- Pads the knee support of a sit-to-stand lifter. Both shins press on it as the rider rises, and the knees must stay apart.
- Load: 750 N forward, shared by two shins that lean about 20 degrees forward. They lie 110 to 230 mm from the middle.
- It sits on a steel plate, 88 mm high and 430 mm wide. Datum: the rider's side of the plate's two outer panels.
- The plate's middle panel stands 74 mm nearer the rider and is 72 mm wide. Slopes at 42 degrees join it to the outer panels, 118 mm from the middle.
- Two upright 19 mm bars touch the outer panels on the rider's side, 128 mm from the middle. They come up from below.
- A wipeable cover, 1.2 mm thick, is drawn over everything.
- 400 a year.

Two shins at 375 N each, on roughly 90 × 110 mm, press with about 38 kPa. That calls for firm foam, and thickness can't replace it: seat foam carries about 3 to 8 kPa at 40% compression, so the shins would press it nearly flat. Order a grade that carries about 40 kPa at 40%.

The pad is one moulded piece, about 527 mm wide and 111 mm high, because its face curves in plan and leans as well. A nose in the middle stands about 80 mm beyond the knee pockets and parts the knees. The steel's stepped middle panel backs it, so the nose isn't foam alone.

The rider's face leans forward toward the top by 38 mm at the pockets, about 19 degrees, to lie along the shins. That leaves 82 mm of foam at the bottom of a pocket and 44 mm at the top. In front of the bars, which also lie behind the shins, it is thinner: about 67 mm at the bottom and 30 mm at the top.

The back follows the plate's panels and slopes for gluing. Two slots, open above and below, clear the bars by 0.5 mm, so the pad can be lowered over them. The upper edge is rolled, so the cover has no sharp corner to wear on.

The part in CadQuery (millimetres):

```python
"""Knee foam. X runs toward the rider, and the datum, the rider's side of the plate's outer panels, lies at x = 166.475.
Z runs up from the foam's underside, which is 6 mm below the plate's lower edge."""

import math
import cadquery as cq

CLOTH = 1.2
TRACK = 128  # the upright bars, from the middle
UPRIGHT = (19.05, 0)
UPRIGHT_X = 176
KNEE_HEIGHT = 112
KNEE_EDGE = 10
KNEE_ROWS = [(226, 0, 230, 0), (219, 38, 223, 40), (186, 74, 190, 77), (157, 112, 160, 114), (151, 160, 153, 160), (151, 208, 153, 207), (156, 238, 157, 235), (164, 256, 163, 251), (174, 264, 172, 258), (182, 262, 181, 258), (187, 256, 187, 255), (193, 262, 193, 256), (208, 265, 201, 253), (227, 255, 207, 243), (240, 228, 209, 223), (244, 196, 209, 195), (250, 148, 212, 148), (268, 110, 232, 108), (312, 88, 274, 84), (330, 48, 286, 47), (331, 0, 287, 0)]
KNEE_PLATE = 3.42
KNEE_PLATE_NOSE = 36
KNEE_PLATE_STEP = 74
KNEE_PLATE_ANGLE = 42
KNEE_PLATE_BEND = 4


def sin(degrees):
    return math.sin(math.radians(degrees))


def cos(degrees):
    return math.cos(math.radians(degrees))


def tan(degrees):
    return math.tan(math.radians(degrees))


def edge_roll(power, steps, aspect):
    """Evenly spaced (height, roll) along a quarter superellipse, both from 0 to 1."""
    fine = [(sin(k / 4) ** (2 / power), 1 - cos(k / 4) ** (2 / power)) for k in range(360)] + [(1, 1)]
    run = [0]
    for a, b in zip(fine, fine[1:]):
        run.append(run[-1] + math.hypot(aspect * (b[0] - a[0]), b[1] - a[1]))
    levels = []
    for s in (run[-1] * k / steps for k in range(steps)):
        i = max(j for j, length in enumerate(run) if length <= s)
        levels.append([a + (b - a) * (s - run[i]) / (run[i + 1] - run[i]) for a, b in zip(fine[i], fine[i + 1])])
    return levels + [(1, 1)]


def pillow(rows, height, power, shoulder, wall=0.0, steps=10):
    """A flat-topped body with a rolled edge on the outline rows (x, y, reach of the roll), less wall all over; it runs on below z = 0.
    The sides lean in to the outline shoulder."""
    foot = [cq.Vector(r[0], r[1], 0) for r in rows]
    head = [cq.Vector(x, y, 0) for x, y in shoulder]
    levels = edge_roll(power, steps, 2)
    levels = [(-levels[1][0], 0)] + levels
    sections = []
    for (f, g), below, above in zip(levels, levels[:1] + levels, levels[1:] + levels[-1:]):
        tilts = [f * math.pi / 2 if g == 1 else math.atan2(r[2] * (above[1] - below[1]), height * (above[0] - below[0])) for r in rows]
        ring = [a + (b - a) * f for a, b in zip(foot, head)]
        inward = [cq.Vector(0, 0, 1).cross((ring[(k + 1) % len(ring)] - ring[k - 1]).normalized()) for k in range(len(ring))]
        ring = [p + n * (r[2] * g + wall * math.cos(tilt)) for p, n, r, tilt in zip(ring, inward, rows, tilts)]
        ring = [cq.Vector(p.x, p.y, f * height - wall * math.sin(tilt)) for p, tilt in zip(ring, tilts)]
        edge = cq.Edge.makeSpline(ring, periodic=True, parameters=list(range(len(ring) + 1)))
        sections.append(cq.Wire.assembleEdges([edge]))
    return cq.Solid.makeLoft(sections)


KNEE_PLATE_X = UPRIGHT_X - UPRIGHT[0] / 2
KNEE_CORNER = KNEE_PLATE_NOSE + KNEE_PLATE_STEP / tan(KNEE_PLATE_ANGLE)


def knee_body(wall=0.0):
    rows = KNEE_ROWS[::-1] + [(a, -b, c, -d) for a, b, c, d in KNEE_ROWS[1:-1]]
    return pillow([(r[0], r[1], KNEE_EDGE) for r in rows], KNEE_HEIGHT, 7, [r[2:] for r in rows], wall)


def upright_slot(play):
    r = UPRIGHT[0] / 2 + play
    corner = r - 0.1
    end = UPRIGHT_X + r
    return (
        cq.Workplane("XY")
        .moveTo(100, TRACK - r)
        .lineTo(end - corner, TRACK - r)
        .tangentArcPoint((end, TRACK - r + corner), relative=False)
        .lineTo(end, TRACK + r - corner)
        .tangentArcPoint((end - corner, TRACK + r), relative=False)
        .lineTo(100, TRACK + r)
        .close()
        .extrude(KNEE_HEIGHT + 5, both=True)
    )


def knee_foam_front():
    """All that lies ahead of the foam."""
    half_turn = tan(KNEE_PLATE_ANGLE / 2)
    across, along = sin(KNEE_PLATE_ANGLE), cos(KNEE_PLATE_ANGLE)
    corner_y = KNEE_CORNER + KNEE_PLATE / 2 * half_turn
    nose_x = KNEE_PLATE_X + KNEE_PLATE_STEP
    nose_y = KNEE_PLATE_NOSE + KNEE_PLATE / 2 * half_turn
    # from each corner to the ends of its bend
    a = KNEE_PLATE_BEND * half_turn
    b = (KNEE_PLATE_BEND + KNEE_PLATE) * half_turn
    half = (
        cq.Workplane("XY")
        .moveTo(100, 0)
        .lineTo(100, 300)
        .lineTo(KNEE_PLATE_X, 300)
        .lineTo(KNEE_PLATE_X, corner_y + a)
        .tangentArcPoint((KNEE_PLATE_X + a * across, corner_y - a * along), relative=False)
        .lineTo(nose_x - b * across, nose_y + b * along)
        .tangentArcPoint((nose_x, nose_y - b), relative=False)
        .lineTo(nose_x, 0)
        .close()
        .extrude(KNEE_HEIGHT + 5, both=True)
        .union(upright_slot(0.5))
    )
    return half.mirror("XZ", union=True)


underside = cq.Workplane("XY").box(1000, 1000, 200, centered=(True, True, False)).translate((0, 0, -200))

result = cq.Workplane(obj=knee_body(CLOTH + 0.2)).cut(underside).cut(knee_foam_front())
```
